A spur pinion slides up a 32 mm keyed motor shaft against a shoulder and must be kept from dropping off. One M8 x 45 socket screw, head 13 mm across and 8 mm high, goes up into the shaft's end. Design the piece between screw and pinion.

The pinion's lower end has a recess 43 mm across and 15 mm deep, with a 0.5 mm bevel left standing in the corner of its floor. From its floor the 32 mm bore goes on upward, with a keyway on one side that reaches 19.3 mm from the axis. The shaft ends 24 mm above that floor, so nothing supports the piece in the middle. Below the pinion a turning plate passes at 3 mm, so everything must stay inside the recess.

Spur teeth give no thrust. The screw is set to 10 kN with thread locker. Greasy, shut-in space; 120 a year.

This disc spans a 32 mm hole and is pulled through its middle, so bending decides. At 6 mm thick, 10 kN from the screw head to the recess floor gives about 40 N m across the middle. The section there, 31 mm wide after the hole, has 186 mm³: 214 MPa on average, which C45 carries. At the hole's edge it is about 500 MPa, so the steel yields a little there, but at a yield point of 340 MPa the whole section gives way only at about 24 kN.

It cannot be much thicker. With the 8 mm screw head it fills 14 of the recess's 15 mm.

The 40 mm outside diameter drops into the recess with 1.5 mm all round and bears on a 4 mm wide ring of the floor, broken only by the keyway. The hole is 9 mm for the M8 screw.

A 42 mm disc would bear on a wider ring, but is not sure to sit flat: the bevel in the recess's corner takes up all its play at the floor, and the hole lets it lie 0.5 mm off centre, with its edge up on the bevel. At 40 mm the edge stays 0.5 mm clear of the bevel even then.

A flat disc with one hole needs only laser cutting, then deburring and blackening. The screw must not be tightened to its full strength, or the disc will dish.

The model, in CadQuery:

```python
"""Pinion washer."""

import cadquery as cq

M8_CLEAR = 9
WASHER_D = 40  # clears the bevel in the recess's corner, even off centre
WASHER_T = 6

washer = cq.Workplane("XY").circle(WASHER_D / 2).circle(M8_CLEAR / 2).extrude(WASHER_T)

result = washer
```
